In a robot vacuum, air leaves the removable dust bin through a filter and enters a fixed duct. The joint between them must be airtight every time the bin is dropped in.

- Duct: upright flat face, 84 × 34 mm with 3 mm corners, round a 76 × 26 mm window with 2 mm corners.
- Filter: a flat frame of the same outside size, with its outer edges chamfered 0.6 mm, round a square-edged window of 75 × 25 mm, facing the duct across a 2 mm gap.
- The bin slides in from above, so the frame wipes down across the joint. The seal stays on the duct.
- Pressure difference up to 5,000 Pa.
- Bin and filter vary a little in place, and the bin must still drop home by its own weight.
- Fine dust, some damp.
- One per robot; 30,000 a year.

The bin has to drop home by its own weight, so the seal must give way easily and still fill a gap that varies. Soft foam does that; solid rubber would need far more force for the same squeeze. The foam's cells must be mostly closed, as in the softest EPDM foams: open ones would let air through and soak up damp.

The sheet is 3 mm thick in a 2 mm gap. It is pressed by a third, so it still touches if the gap opens by a few tenths.

The foam thus stands 1 mm into the way of the filter's frame, whose chamfer is only 0.6 mm. The last 0.4 mm of foam meets a square edge, which can hold the bin up and wear the foam away. The frame's window has no chamfer at all: the foam springs 1 mm into it, and catches on its upper edge as the bin drops and on its lower edge as the bin is lifted out. The filter's designer is therefore asked for a chamfer of 1.2 mm on the frame's lower edge, and the same on the window's upper and lower edges. The frame is 1.7 mm thick, so 0.5 mm of its lower edge remains, and at least 2.1 mm of the seal's band still bears there.

Soft as it is, the bare foam would still hold the bin up. With its lid and filter the empty bin weighs just under 100 g, so less than 1 N draws it down. Squeezed by a third, even a very soft closed-cell foam presses back with about 4 kPa. On some 700 mm² that is 2.8 N, and foam on the filter's soft frame drags with at least half of it, 1.4 N. The sheet is therefore faced with thin PTFE film before it is cut: at a friction of about 0.2 the drag falls to 0.6 N.

That is not yet enough. The foam also pushes the bin against the front wall of its well, where plastic rubs on plastic at about 0.3 and adds 0.8 N. The bin's other foam seal, round the emptying port in its side, presses on some 100 mm² with 0.4 N. Bare foam at 0.5 and the opposite wall at 0.3 turn that into another 0.3 N of drag. Together that makes 1.7 N, so the empty bin would still stop short of home. A thinner sheet would press less, but could lose touch where the gap opens. The lead engineer must choose: a bin at least 80 g heavier, or a robot lid that presses the bin home, which gives up the demand that its own weight do so. Try this with an empty bin before the die is ordered.

Its outline follows the duct's face, 84 × 34 mm outside and 76 × 26 mm inside. That makes a band 4 mm wide all round, which gives the glue on the duct a hold against the filter's wiping and leaves the window fully open.

A flat ring of one thickness needs no mould. It is cut from the roll with a steel-rule die, which is cheap to make and quick at this volume.

CAD program (FreeCAD, mm):

```python
"""Filter seal, drawn lying flat: y is the height in the robot, and z runs from the duct's face toward the filter."""

import FreeCAD as App
import Part
from FreeCAD import Vector

SQUEEZE = 1
FILTER, FILTER_FLANGE = (-39, 39, 48, 76), 3  # x and z


def rect(x0, x1, y0, y1, radius, grow=0):
    x0, x1, y0, y1 = x0 - grow, x1 + grow, y0 - grow, y1 + grow
    left, right, low, high = x0 + radius, x1 - radius, y0 + radius, y1 - radius
    up = Vector(0, 0, 1)
    edges = [
        Part.makeLine(Vector(left, y0, 0), Vector(right, y0, 0)),
        Part.makeCircle(radius, Vector(right, low, 0), up, 270, 360),
        Part.makeLine(Vector(x1, low, 0), Vector(x1, high, 0)),
        Part.makeCircle(radius, Vector(right, high, 0), up, 0, 90),
        Part.makeLine(Vector(right, y1, 0), Vector(left, y1, 0)),
        Part.makeCircle(radius, Vector(left, high, 0), up, 90, 180),
        Part.makeLine(Vector(x0, high, 0), Vector(x0, low, 0)),
        Part.makeCircle(radius, Vector(left, low, 0), up, 180, 270),
    ]
    return Part.Face(Part.Wire(edges))


FILTER_GAP = 2
FILTER_SEAL_T = FILTER_GAP + SQUEEZE


def filter_seal_outline():
    return rect(*FILTER, 3, FILTER_FLANGE).cut(rect(*FILTER, 2, -1))


outline = filter_seal_outline()
thickness = FILTER_SEAL_T  # with the PTFE film, which faces the filter

result = outline.extrude(Vector(0, 0, thickness))
Part.show(result)
```
